Rear cover for a robot's elbow motor and live leads. Angles run about the elbow axis from the tool side; z is from the arm's rim, on which it stands.

- Arm: rim R46; inside it a step Ø86.4, 10.5 high, with an M3 thread at 135°, z 5.5
- Lid: Ø83.2, z 150.5 to 158.5, to finish flush. Its recess at −77° is 10 wide and 2.5 deep, with an M3 thread at radius 37.
- Front cover: meets it at 126° and, on the other side, in an R6 waist 28.5 ahead of the axis. Its outer 1.15 of wall laps 3 over each joint.
- Inside: three lid columns, out to radius 41.5
- A hose rises from the lid. Lid, hose and leads stay in place when a dealer removes this cover, after the front one.
- Flame-retardant; hand knocks only
- 200 a year

The lid and its hose keep this cover from lifting right off, so it has to leave sideways. It therefore wraps just under half of the barrel. Its mouth is as wide as its bore, and it slides past lid and columns once its ear is lifted out of the recess.

A tall, thin shell in a finished colour suits injection moulding in flame-retardant ABS. The wall is 2.5 mm. The draft is 0.55°, which takes 158.5 × tan 0.55° = 1.5 mm off the radius by the top and still clears the columns.

A half shell can't hold itself on the step, so it has two fixings at opposite corners. One is the 9.4 mm wide ear, screwed into the lid's recess. The other is a 3.4 mm hole at 135°, drilled in a jig because a slide in the mould would cost more. The remaining corners are held by thin tongues, 3 mm long, under the front cover.

CAD program (build123d, mm):

```python
"""Elbow cover. It wraps half of the barrel, so it comes off sideways, under the conduit, while lid and harness stay in place. It stands on the arm's rim, round the step, and is screwed to arm and lid."""

import math
from types import SimpleNamespace as Sizes
from build123d import *

OUTER_LENGTH = 125
CLEARANCE = {3: 3.4, 4: 4.5, 5: 5.5, 6: 6.6, 8: 9}
SEAM_Z = 235.5
COVER_TOP = 394
TOWER_TOP = 499
BARREL_R, WAIST_R, FLANK_X, FLANK_R, NOSE_X = 46, 6, 42, 10, 119
NOSE_R = 48  # half the width
TOWER_X, TOWER_R, TOWER_EDGE, COVER_EDGE = 91, 31.5, 4, 2
COVER_WALL, COVER_PLAY, COVER_BLEND = 2.5, 0.3, 1
COVER_DRAFT = 0.55
WAIST_X, FAR_SEAM, LAP, LAP_PLAY = 28.5, 126, 3, 0.2  # the two covers lap in the near waist, and at this angle on the barrel's far side
COVER_SCREW_Z = 241
ELBOW_SEAM_SCREW = 135
LID_D = 83.2
LID_T = 8
LID_FLAT, LID_CORNER = 36, 4  # its front is cut back, so that both belt drives lift out past it
COVER_EAR = Sizes(r=37, angles=(-77, 77), w=9.4, recess=10)  # each cover has one ear, screwed into a recess of the lid
DOWN = (Align.CENTER, Align.CENTER, Align.MAX)
OVER = Rot(180, 0, 0)


def polar(radius, angle):
    return radius * math.cos(math.radians(angle)), radius * math.sin(math.radians(angle))


def at(points, z, under=False):
    """Places on a face at height z, for holes and screws that enter from above or from underneath."""
    return [Pos(x, y, z) * (OVER if under else Location()) for x, y in points]


def blind(d, depth):
    Cylinder(d / 2, depth, align=DOWN, mode=Mode.SUBTRACT)


def outer_plan(inset=0.0, z=0.0):
    """A barrel over the elbow, a waist, two flanks and a round nose."""
    flank = Vector(FLANK_X, NOSE_R - FLANK_R)
    a, b = BARREL_R + WAIST_R, FLANK_R + WAIST_R
    waist = Vector(polar(a, math.degrees(math.atan2(flank.Y, flank.X) + math.acos((a * a + flank.length ** 2 - b * b) / (2 * a * flank.length)))))
    leaves, joins = waist.normalized() * (BARREL_R - inset), flank + (waist - flank).normalized() * (FLANK_R - inset)
    with BuildSketch(Plane.XY.offset(z)) as plan:
        with BuildLine():
            RadiusArc((NOSE_X + NOSE_R - inset, 0), (NOSE_X, NOSE_R - inset), inset - NOSE_R)
            Line((NOSE_X, NOSE_R - inset), (FLANK_X, NOSE_R - inset))
            RadiusArc((FLANK_X, NOSE_R - inset), joins, inset - FLANK_R)
            RadiusArc(joins, leaves, WAIST_R + inset)
            RadiusArc(leaves, (inset - BARREL_R, 0), inset - BARREL_R)
            mirror(about=Plane.XZ)
        make_face()
    return plan.sketch


def tower_plan(inset, z):
    with BuildSketch(Plane.XY.offset(z)) as plan:
        with Locations(((TOWER_X + OUTER_LENGTH) / 2, 0)):
            SlotCenterToCenter(OUTER_LENGTH - TOWER_X, 2 * (TOWER_R - inset))
    return plan.sketch


def elbow_cover_screws(z, inset=0.0):
    return radial(BARREL_R - inset, z, [ELBOW_SEAM_SCREW])


EAR_SCREWS = [polar(COVER_EAR.r, angle) for angle in COVER_EAR.angles]


def cover_body(inset):
    roof = COVER_TOP - SEAM_Z - inset
    with BuildPart() as tower:
        extrude(tower_plan(inset, roof), TOWER_TOP - COVER_TOP, taper=COVER_DRAFT)
        fillet(tower.edges().group_by(Axis.Z)[-1], TOWER_EDGE - inset)
    with BuildPart() as hood:
        extrude(outer_plan(inset), roof, taper=COVER_DRAFT)
        fillet(hood.edges().group_by(Axis.Z)[-1], COVER_BLEND if inset else COVER_EDGE)
        add(tower.part)
        fillet(hood.faces().filter_by(Plane.XY).sort_by(Axis.Z)[1].inner_wires()[0].edges(), COVER_BLEND + inset)
    return hood.part


def ears_plan(width, z):
    """From each ear's screw out past the rim."""
    with BuildSketch(Plane.XY.offset(z)) as plan:
        for angle in COVER_EAR.angles:
            with Locations(Rot(0, 0, angle) * Pos(COVER_EAR.r + width / 2, 0)):
                SlotCenterToCenter(width, width)
    return plan.sketch


def lid_plan(out=0.0, z=0.0):
    with BuildSketch(Plane.XY.offset(z)) as plan:
        Circle(LID_D / 2 + out)
        with Locations((LID_FLAT + out, 0)):
            Rectangle(LID_D, LID_D, align=(Align.MIN, Align.CENTER), mode=Mode.SUBTRACT)
        fillet(plan.vertices().group_by(Axis.X)[-1], LID_CORNER + out)
    return plan.sketch


def cover_room():
    inside, opening, ears = cover_body(COVER_WALL), lid_plan(COVER_PLAY, COVER_TOP - SEAM_Z), ears_plan(COVER_EAR.w, COVER_TOP - SEAM_Z)
    with BuildPart() as room:
        add(inside)
        extrude(opening, -LID_T)  # the lid stands flush in it
        extrude(ears, -COVER_WALL, mode=Mode.SUBTRACT)
        with Locations(at(EAR_SCREWS, COVER_TOP - SEAM_Z)):
            Cylinder(CLEARANCE[3] / 2, COVER_WALL, align=DOWN)
    return room.part


def behind_seams(ahead):
    """The elbow cover's side of both seams, which lean toward it by the draft."""
    reach = 2 * BARREL_R
    with BuildPart() as side:
        with BuildSketch():
            Polygon((WAIST_X, -reach), (WAIST_X, 0), (0, 0), polar(reach, FAR_SEAM), (-reach, -reach), align=None)
            offset(amount=ahead, kind=Kind.INTERSECTION)
        extrude(amount=TOWER_TOP - SEAM_Z, taper=COVER_DRAFT)
    return side.part


def cover_lap(play):
    """The inner half of wall and roof, to the end of the lap."""
    behind = behind_seams(LAP + play / 2)
    with BuildPart() as lap:
        extrude(outer_plan((COVER_WALL - play) / 2), COVER_TOP - SEAM_Z - COVER_WALL / 2, taper=COVER_DRAFT)
        add(behind, mode=Mode.INTERSECT)
    return lap.part


def elbow_shell():
    skin, behind, tongue, room = cover_body(0), behind_seams(-LAP_PLAY / 2), cover_lap(-LAP_PLAY), cover_room()
    with BuildPart() as shell:
        add(skin)
        add(behind, mode=Mode.INTERSECT)
        add(tongue)
        add(room, mode=Mode.SUBTRACT)
    return shell.part


SET_ANGLES = (60, 150)  # only a default, not used for this cover


def radial(radius, z, angles=SET_ANGLES):
    return [Rot(0, 0, angle) * Location((radius, 0, z), (0, 90, 0)) for angle in angles]


shell = elbow_shell()
with BuildPart() as cover:
    add(shell)
    with Locations(elbow_cover_screws(COVER_SCREW_Z - SEAM_Z)):
        blind(CLEARANCE[3], 2 * COVER_WALL)

result = cover.part
```
